Three links of an exoskeleton's knee turn about one axle, which also clamps their bearings' inner rings together.

What it must suit, in mm:

- Bores of 12 throughout. The clamped stack is 67 long, and may be 0.5 shorter when the rings run narrow.
- The end rings belong to 6201 bearings. The inner ring is 18.4 across, and the shield round it must not be touched.
- On the outer side a cover leaves 2.2 above the ring's face.
- On the inner side, toward the wearer, a cap with an M6 shank, 11 long under its head, closes the stack. It is removed for service.
- Worst load: 2.3 kN at each end, passed from a link centred 19.5 from the middle to a bearing centred 28.5 from it.
- A spanner must hold the axle from outside, with the cover off: it is closed all round the head, and is screwed on after the cap is tight. Indoor use, sweat.
- 4 a year.

Bending sets the stress: 2.3 kN × 9 mm = 20.7 N m. On a 12 mm shaft with a 6 mm thread inside, that is 130 MPa. Stainless 303 carries this, resists sweat better than plain steel and turns well, so the axle is turned from bar in one piece with its head.

The shank is 11.98 mm, to slide through all bores by hand. It is 66 mm long, 1 mm less than the stack, so the cap always meets the last ring before it meets the axle, even when the rings are narrow.

The head is only 1.8 mm high, which leaves 0.4 mm under the cover. At 17.5 mm across it bears on the inner ring and stays off the shield. Two flats, 15 mm apart, take a thin spanner over the head's full height.

The M6 thread is 13 mm deep, more than the cap's shank can reach. A 0.6 mm chamfer leads the end through the bearings.

The model, in CadQuery:

```python
"""Knee axle."""

import math
import cadquery as cq

PITCH = {3: 0.5, 4: 0.7, 5: 0.8, 6: 1, 14: 1}
LEAD_IN = 0.3
DRILL_POINT = 140
LEVER_IN, LEVER_T = 12.5, 4
LINK_GAP = 0.5
CHEEK_T = 5
LEVER_OUT = LEVER_IN + LEVER_T
CHEEK_IN = LEVER_OUT + LINK_GAP
CHEEK_OUT = CHEEK_IN + CHEEK_T
PLATE_IN = CHEEK_OUT + LINK_GAP
AXLE_D = 12
SHOULDER_T = 1
PLATE_BEARING = PLATE_IN + SHOULDER_T
KNEE_BEARING_WIDTH = 10  # 6201, static rating 3.1 kN
AXLE_PLAY, AXLE_SHORT = 0.02, 1  # the cap clamps the stack even with all four rings 0.12 narrow
KNEE_AXLE_HEAD = (17.5, 1.8, 15)
AXLE_TAP = 6
AXLE_TAP_DEPTH = 13
FLAT_H = 2.5


def stack(bearing_width):
    """From the middle of a joint to the outer face of a side plate's bearing."""
    return PLATE_BEARING + bearing_width


def drilled_depth(thread, depth):
    return depth + 3 * PITCH[thread]


def tapped(thread, depth):
    """A blind thread over its drilled hole."""
    core, floor = (thread - PITCH[thread]) / 2, drilled_depth(thread, depth)
    point = core / math.tan(math.radians(DRILL_POINT / 2))
    return (
        cq.Workplane("XZ")
        .polyline([(0, 0), (thread / 2, 0), (thread / 2, -depth), (core, -depth), (core, -floor), (0, -floor - point)])
        .close()
        .revolve(360, (0, 0, 0), (0, 1, 0))
    )


def round_head(diameter, height, flats):
    """A head that stands on z = 0, with two flats for a spanner."""
    sides = (
        cq.Workplane("XY", origin=(0, 0, height))
        .pushPoints([(side * (flats + diameter) / 2, 0) for side in (1, -1)])
        .rect(diameter, diameter)
        .extrude(-FLAT_H)
    )
    return cq.Workplane("XY").circle(diameter / 2).extrude(height).cut(sides)


head = KNEE_AXLE_HEAD
top = stack(KNEE_BEARING_WIDTH)
bottom = AXLE_SHORT - top

axle = (
    cq.Workplane("XY", origin=(0, 0, bottom))
    .circle((AXLE_D - AXLE_PLAY) / 2)
    .extrude(top - bottom)
    .faces("<Z")
    .edges()
    .chamfer(2 * LEAD_IN)
    .union(round_head(*head).translate((0, 0, top)))
    .cut(tapped(AXLE_TAP, AXLE_TAP_DEPTH).rotate((0, 0, 0), (1, 0, 0), 180).translate((0, 0, bottom)))
)

result = axle
```
